In a wafer inspection machine the lower scanning slide has to stand on a lapped granite block, 25.35 mm above it, although a 19 mm aluminium table covers the stone there and grows with temperature. The riser, 60 a year, comes up through an opening in that table which is 102 mm wide, has corners of 6.5 mm radius and runs from 37 to 768 mm, counted from the slide's motor end, and it must never touch the table. On top lies the slide's iron base, 84 mm wide, with 4.5 mm holes at 100, 300, 500 and 700 mm, 10 mm to each side of the centreline; the slide's drive pushes along it with 180 N, briefly 540 N, and microscope pictures allow only micrometres of drift.

Whatever stands between slide and stone becomes part of the measuring loop, so the riser is granite too. It grows exactly as the block below does.

It is cut to 725 × 96 × 25.35 and drilled with diamond tools, then lapped on both faces: the lower one for a thin, even layer of epoxy, the upper one because the slide's base takes its straightness from it. Within the opening it keeps 3 mm from the table on every side and 1.55 at the rounded corners, and its top stands 6.35 above the table, so the slide doesn't touch that either.

Glue alone is enough. Over 725 × 96 = 69,600 mm², the 540 N peak is a shear of 0.008 MPa.

Stone holds no thread, so eight holes, 10.2 across and 19 deep, take bonded steel inserts for the slide's M4 screws. They are blind, with 6.35 of stone left underneath, which keeps the lower face whole for the bond.

The model, in FreeCAD:

```python
"""Riser. Granite, lapped on both faces and bonded to the granite block below."""

import FreeCAD as App
import Part
from FreeCAD import Vector


def grid(us, vs):
    return [(u, v) for u in us for v in vs]


def pair(half, middle=0):
    return (middle - half, middle + half)


PLATE_6 = 6.35
GRANITE_Z1 = 811
TABLE_T = 19
TABLE_Z = GRANITE_Z1 + TABLE_T
INSERTS, GLUE = {4: (10, 18), 8: (16, 25), 12: (22, 30)}, 0.2  # by thread: across and long
FIXING_Y = 10
X_FIXINGS = (100, 300, 500, 700)
X_STAGE_Z = TABLE_Z + PLATE_6
RISER_X, RISER_W, RISER_H = (40, 765), 96, X_STAGE_Z - GRANITE_Z1  # along the X slide


def insert_holes(thread, face, at):
    across_it, length = INSERTS[thread]
    return [
        Part.makeCylinder((across_it + GLUE) / 2, length + 1, Vector(x, y, face), Vector(0, 0, -1))
        for x, y in at
    ]


riser = Part.makeBox(RISER_X[1] - RISER_X[0], RISER_W, RISER_H, Vector(RISER_X[0], -RISER_W / 2, 0))
riser = riser.cut(insert_holes(4, RISER_H, grid(X_FIXINGS, pair(FIXING_Y))))

result = riser
Part.show(result)
```
